Pupils push this wheel onto the drives of a small rover, or onto a micro servo, and later pull it off again. The output is a 4.8 mm spline with 21 teeth, 3 mm long, with a hole for a 2 mm screw 6 mm long that may reach 4 mm into it; from the spline's tip, the drive's housing begins 3.5 mm inboard and reaches 9.4 mm from the axis. A stretchy tyre of 60 mm running diameter and 8 mm width grips the outside, with an inner groove 54.7 mm across and 5 mm wide between lips of 49 mm. The wheel passes up to 0.15 N m and takes 1.6 N at the tread, downward or sideways; it is used indoors, and 40,000 are needed yearly.

Loads are small, so ABS is strong enough, and it moulds cleanly at 40,000 a year. The mould parts in the wheel's middle plane, with 1.5° of draft on rim and spokes.

The hub's spline is 0.04 mm tighter than the output, a push fit that carries the torque and still comes off by hand. A 2 mm floor with a 2.2 mm hole takes the screw, which leaves 4 mm of it for the thread. The hub's boss reaches only 3 mm inboard, 0.5 mm short of the housing.

On the rim a rib of 55.9 × 5 mm stands on a 50.2 mm seat. Both are 1.2 mm larger than the tyre, so it holds by its own tension. The gate sits on the rib, where the tyre hides the scar.

Five slotted spokes, 4 mm thick, join hub and rim, with a 1.2 mm blend where they meet the rim. The hub also has two 2.8 mm holes.

The part in CadQuery (millimetres):

```python
"""Wheel."""

import math
import cadquery as cq

M2_CLEAR = 2.2
BORE_LEAD = 0.1
LEAD_IN = 0.3
SPLINE_D, SPLINE_ROOT_D, SPLINE_TEETH, SPLINE_L = 4.8, 4.3, 21, 3  # micro servo spline, 21 teeth
SPLINE_LAND, SPLINE_PRESS = 0.2, 0.04
WHEEL_W = 8
RIM_IN_D, RIM_SEAT_D, RIM_EDGE_R = 47.4, 50.2, 0.3
RIM_RIB_D, RIM_RIB_W, RIM_RIB_R = 55.9, 5, 0.8
WHEEL_DRAFT = 1.5
SPOKES, SPOKE_T, SPOKE_ROOT_W, SPOKE_END_W, SPOKE_BLEND_R = 5, 4, 5.8, 4.6, 0.8
SPOKE_EDGE_R, SPOKE_FOOT_R = 0.4, 1.2  # edges of spokes and hub; the blend all round a spoke where it runs into the rim
SPOKE_SLOT = (11.3, 22, 2.2)  # from radius, to radius, width
HUB_D, HUB_BOSS_D = 19.5, 8
HUB_HOLE_D, HUB_HOLE_PITCH = 2.8, 12.7


def tan(degrees):
    return math.tan(math.radians(degrees))


def polar(radius, angle):
    return radius * math.cos(angle), radius * math.sin(angle)


def lead_in(x, z, d, way, size=BORE_LEAD):
    """The chamfer at the mouth of a bore that starts at (x, 0, z) and runs up (1) or down (-1)."""
    return cq.Solid.makeCone(d / 2 + size, d / 2, size, cq.Vector(x, 0, z), cq.Vector(0, 0, way))


def rounded(corners):
    """A face through corners (x, y, radius)."""
    outline = cq.Sketch().polygon([corner[:2] for corner in [*corners, corners[0]]])
    for x, y, r in corners:
        if r:
            outline = outline.reset().vertices(cq.selectors.NearestToPointSelector((x, y, 0))).fillet(r)
    return outline.reset()


def spline_outline(under=0):
    """The output's serrations, smaller by `under` on the diameter."""
    step, corners = math.tau / SPLINE_TEETH, []
    land = SPLINE_LAND / SPLINE_D
    for k in range(SPLINE_TEETH):
        for diameter, middle in ((SPLINE_D, k * step), (SPLINE_ROOT_D, (k + 0.5) * step)):
            corners += [polar((diameter - under) / 2, middle + way * land) for way in (-1, 1)]
    return cq.Workplane("XY").polyline(corners).close()


def rim_section():
    """The rim's seat and rib as corners (radius, z, corner radius) on the +z side, from the rib inward."""
    lean = tan(WHEEL_DRAFT)
    rib, seat = RIM_RIB_D / 2, RIM_SEAT_D / 2
    return [
        (rib - lean * RIM_RIB_W / 2, RIM_RIB_W / 2, RIM_RIB_R),
        (seat, RIM_RIB_W / 2, 0),
        (seat - lean * (WHEEL_W - RIM_RIB_W) / 2, WHEEL_W / 2, RIM_EDGE_R),
    ]


def both_faces(half):
    return [*half, *[(r, -z, corner) for r, z, corner in reversed(half) if z]]


def from_axis(point):
    return math.hypot(point.x, point.y)


inner, (slot_from, slot_to, slot_w) = RIM_IN_D / 2, SPOKE_SLOT

# hub and spokes
spoke = [
    (0, -SPOKE_ROOT_W / 2),
    (RIM_SEAT_D / 2, -SPOKE_END_W / 2),
    (RIM_SEAT_D / 2, SPOKE_END_W / 2),
    (0, SPOKE_ROOT_W / 2),
    (0, -SPOKE_ROOT_W / 2),
]
star = (
    cq.Sketch()
    .circle(HUB_D / 2)
    .parray(0, 0, 360, SPOKES)
    .polygon(spoke)
    .reset()
    .clean()
    .vertices()
    .filter(lambda v: from_axis(v.Center()) < inner)
    .fillet(SPOKE_BLEND_R)
    .reset()
)
wheel = (
    cq.Workplane("XY")
    .placeSketch(star)
    .extrude(SPOKE_T / 2, both=True, taper=WHEEL_DRAFT)
    .faces(">Z or <Z")
    .edges()
    .filter(lambda e: from_axis(e.Center()) < inner)
    .fillet(SPOKE_EDGE_R)
)

# rim, blended into the spokes
section = rounded(
    both_faces(
        [
            (RIM_RIB_D / 2, 0, 0),
            *rim_section(),
            (inner + tan(WHEEL_DRAFT) * WHEEL_W / 2, WHEEL_W / 2, RIM_EDGE_R),
            (inner, 0, 0),
        ]
    )
)
rim = cq.Workplane("XZ").placeSketch(section).revolve(360, (0, 0, 0), (0, 1, 0))
wheel = (
    wheel.union(rim)
    .edges()
    .filter(lambda e: abs(from_axis(e.Center()) - inner) < 0.2 and abs(e.Center().z) < RIM_RIB_W / 2)
    .fillet(SPOKE_FOOT_R)
)

# slots in the spokes and holes in the hub
openings = (
    cq.Sketch()
    .parray((slot_from + slot_to) / 2, 0, 360, SPOKES)
    .rect(slot_to - slot_from, slot_w)
    .reset()
    .vertices()
    .fillet(slot_w / 3)
    .reset()
    .push([(0, -HUB_HOLE_PITCH / 2), (0, HUB_HOLE_PITCH / 2)])
    .circle(HUB_HOLE_D / 2)
    .reset()
)
wheel = wheel.cut(cq.Workplane("XY").placeSketch(openings).extrude(SPOKE_T / 2, both=True, taper=-WHEEL_DRAFT))

# boss with the servo spline and the screw's bore
boss = cq.Solid.makeCone(
    HUB_BOSS_D / 2 - tan(WHEEL_DRAFT) * SPLINE_L, HUB_BOSS_D / 2, SPLINE_L, cq.Vector(0, 0, -SPLINE_L)
)
result = (
    wheel.union(cq.Workplane(obj=boss))
    .cut(spline_outline(SPLINE_PRESS).extrude(-SPLINE_L))
    .cut(cq.Workplane(obj=lead_in(0, -SPLINE_L, SPLINE_ROOT_D - 2 * SPLINE_PRESS, 1, LEAD_IN + BORE_LEAD)))
    .cut(cq.Workplane("XY").circle(M2_CLEAR / 2).extrude(SPOKE_T / 2))
)
```
